Each of the craft's two thrusters needs a stand on the hull floor.

Set the datum on the floor under the propeller shaft, level with the duct's leading edge; x is positive forward. The shaft runs 200 mm up. The duct has a flat pad underneath, 50 mm wide and 100 mm above the floor, with four M6 threads at x -60 and -120, y ±13. The floor is 5 mm plate. Use M8 bolts put in from below; a spanner must reach their nuts. Inboard, a foam block begins 28 mm from the shaft's plane.

Thrust is 230 N ahead or astern, and the thruster weighs about 5 kg. The thruster is bolted to its stand on the bench before both go into the hull. Sea water throughout. We need 24 a year.

The gap from floor to pad is 100 mm, which is a stock size of box section. A length of 50 × 100 × 4 mm aluminium 6063, sawn and drilled, does the job without welding. It is powder coated against the sea. Its side is 25 mm from the shaft's plane, 3 mm clear of the foam.

Both ends are sawn at 45°. The top is 110 mm long, just over the pad's screws, while the base runs to 310 mm. The M8 holes lie in the exposed ends of the base, at x +35 and -215, where the nuts can be reached from above.

The long base also steadies the thrust: 230 N × 200 mm over bolts 250 mm apart pulls one of them with only 184 N.

The pad screws go up through the top wall. Under each, a 12 mm hole in the base lets the driver through while the thruster is on the bench.

CAD program (build123d, mm):

```python
"""Pylon. x runs forward from the craft's stern, so that the brief's datum lies at x = 585 (THRUSTER_X); z runs up from the floor."""

import math
from collections import namedtuple
from build123d import *

def tan(angle):
    return math.tan(math.radians(angle))


SIDES = (1, -1)  # port, starboard
UP = (0, 0, 1)
DOWN = (0, 0, -1)
PITCH = {3: 0.5, 4: 0.7, 5: 0.8, 6: 1, 8: 1.25, 10: 1.5, 12: 1.5, 16: 1.5, 20: 1.5, 22: 1.5}  # fine from M12
CLEAR = {3: 3.4, 4: 4.5, 5: 5.5, 6: 6.6, 8: 9, 10: 11, 12: 12.5, 16: 16.5, 22: 22.5}
THRUSTER_X = 585
PYLON, PYLON_TOP, PYLON_BOLT_X, RAKE = (50, 100, 4), (440, 550), (370, 620), 45
PAD_SCREWS = [(k * 13, z) for k in SIDES for z in (-60, -120)]
Drilling = namedtuple("Drilling", "at along d depth tapped blind", defaults=[False, False])


def drill(holes):
    """Cuts holes in the piece that is being built. A thread is drawn at its major diameter, over three more pitches of its tap drill."""
    tools = []
    for hole in holes:
        plane = Plane(origin=hole.at, z_dir=hole.along)
        tools.append(Solid.make_cylinder(hole.d / 2, hole.depth, plane))
        if hole.tapped:
            tools.append(Solid.make_cylinder(tap_drill(hole.d) / 2, 3 * PITCH[hole.d], plane.offset(hole.depth)))
    add(tools, mode=Mode.SUBTRACT)


def tap_drill(d):
    return round(d - PITCH[d] + 0.01, 1)


def outline(corners):
    """A polygon's face; a corner (x, y, r) is rounded."""
    points = [c[:2] for c in corners]
    turn = sum(a[0] * b[1] - b[0] * a[1] for a, b in zip(points, points[1:] + points[:1]))
    with BuildSketch() as sketch:
        Polygon(*(points if turn > 0 else points[::-1]), align=None)
        for x, y, r in (c for c in corners if len(c) > 2):
            fillet(sketch.vertices().sort_by_distance((x, y, 0))[0], r)
    return sketch.sketch.face()


PYLON_DRILLING = [
    *[Drilling((x, 0, 0), UP, CLEAR[8], PYLON[2]) for x in PYLON_BOLT_X],
    *[Drilling((THRUSTER_X + z, y, PYLON[1]), DOWN, CLEAR[6], PYLON[2]) for y, z in PAD_SCREWS],
    *[Drilling((THRUSTER_X + z, y, 0), UP, 12, PYLON[2]) for y, z in PAD_SCREWS],  # ways for the driver
]
size = PYLON
top = PYLON_TOP
rakes = (RAKE, RAKE)
holes = PYLON_DRILLING

width, height, wall = size
with BuildPart() as box:
    extrude(Plane.XZ * outline([(top[0] - height * tan(rakes[0]), 0), (top[1] + height * tan(rakes[1]), 0), (top[1], height), (top[0], height)]), width / 2, both=True)
    with Locations((top[0], 0, height / 2)):
        Box(2 * THRUSTER_X + 2 * height, width - 2 * wall, height - 2 * wall, mode=Mode.SUBTRACT)
    drill(holes)

result = box.part
```
